- Seals the joint between two metal housing halves against radio leakage from 25 Gb/s circuits, and holds a circuit board down on its seat.
- Datum: x along the housing, y from its centre, z from the lower half's rim, which is level with the board's upper face. The closed lid lies at z 1.25.
- Board edges: y ±5.85 from x 3 to 23.3, then ±7.3 to x 39.2. The board's signal ground must stay apart from the housing.
- The rim's outer edge is at y ±6.64, and ±8.17 from x 22.2. The lid's side walls start 0.1 outside it.
- A bulkhead crosses at x -3.6 to -1.6 and must be sealed too. A slot for the fibres, 3.8 wide at y 0, is open at its top. Screw bosses begin at x 40.4; the card leaves between them.
- Squeeze about a sixth. 0 to 70 C, 200,000 a year.

One continuous bead does both jobs: a U with its cross bar on the bulkhead and its legs along the two seams, open where the card leaves. The material is silicone filled with nickel-graphite, Shore 35 A, soft enough for four small screws to squeeze.

It is 1.5 high, so the lid presses it by 0.25, a sixth. Over the fibre slot nothing backs it: there the lid bends it down instead, and the contact is lighter. Below the bead the slot stays open for the fibres. Being 3.8 wide, it passes waves freely only above about 39 GHz, but it is only 2 deep: at 25 GHz it damps them by 27.3 x 2/3.8 x √(1 - (25/39)²), about 11 dB. Whether that is enough, a radiation test of the closed housing must show. The foot is 1.3 wide and lies partly on the rim and partly on the board, which it laps by 0.5 to hold it down. The bead conducts, so the board's upper face must be free of copper for 0.8 in from these edges, or the bead could tie signal ground or a live track to the housing. The sides slope 12 degrees to a crest 0.66 wide. That lowers the closing force and leaves room to bulge inside the lid's walls.

The legs step outward at x 23 to follow the wider board and end 0.2 short of the bosses. A web this narrow and tall would cut badly from sheet, so it is transfer moulded, with a flat foot as the parting face.

The part in OpenSCAD (millimetres):

```openscad
// EMI gasket. Conductive bead along both seams and over the bulkhead; it also presses the board on its seat.

$fn = 96;

PLAY = 0.1;
BULKHEAD_X = -3.6;
BULKHEAD_T = 2;
BOSS_X = 40.4;
NECK_Y = 5.85;
WING_X = 23.3;
WING_Y = 7.3;
GASKET_W = 1.3;
GASKET_T = 1.5;
GASKET_SLOPE = 12;
GASKET_R = 0.7;
GASKET_OUT = 0.15;
GASKET_X = BULKHEAD_X + BULKHEAD_T / 2;

// Centreline of the bead
STEP_X = WING_X - 2 * GASKET_OUT;
END_X = BOSS_X - 2 * PLAY;
SIDE_Y = NECK_Y + GASKET_OUT;
WIDE_Y = WING_Y + GASKET_OUT;

// Half width of the bead
H = GASKET_W / 2;

// Quarter bend from angle a to angle b
function bend(centre, r, a, b) =
    let (steps = $fn / 4)
    [for (i = [0 : steps]) let (t = a + (b - a) * i / steps)
        centre + r * [cos(t), sin(t)]];

// Edge of the bead at distance d outside the centreline, with its ends at x
function edge(d, x, z) =
    let (
        ro = GASKET_R + d,
        ri = GASKET_R - d,
        path = [
            [x, WIDE_Y + d],
            each bend([STEP_X + GASKET_R, WIDE_Y - GASKET_R], ro, 90, 180),
            each bend([STEP_X - GASKET_R, SIDE_Y + GASKET_R], ri, 0, -90),
            each bend([GASKET_X + GASKET_R, SIDE_Y - GASKET_R], ro, 90, 180),
            each bend([GASKET_X + GASKET_R, -SIDE_Y + GASKET_R], ro, 180, 270),
            each bend([STEP_X - GASKET_R, -SIDE_Y - GASKET_R], ri, 90, 0),
            each bend([STEP_X + GASKET_R, -WIDE_Y + GASKET_R], ro, 180, 270),
            [x, -WIDE_Y - d]
        ]
    )
    [for (p = path) [p[0], p[1], z]];

module gasket() {
    // The walls and both ends lean in by this much at the top
    inset = GASKET_T * tan(GASKET_SLOPE);

    edges = [
        edge(H, END_X, 0),                          // outer edge, round the bulkhead
        edge(-H, END_X, 0),                         // inner edge
        edge(-H + inset, END_X - inset, GASKET_T),
        edge(H - inset, END_X - inset, GASKET_T)
    ];
    n = len(edges[0]);

    polyhedron(
        points = [for (e = edges) each e],
        faces = [
            [0, n, 2 * n, 3 * n],
            for (k = [0 : 3], i = [0 : n - 2])
                let (a = k * n + i, b = ((k + 1) % 4) * n + i)
                [a, a + 1, b + 1, b],
            [4 * n - 1, 3 * n - 1, 2 * n - 1, n - 1]
        ],
        convexity = 6
    );
}

gasket();
```
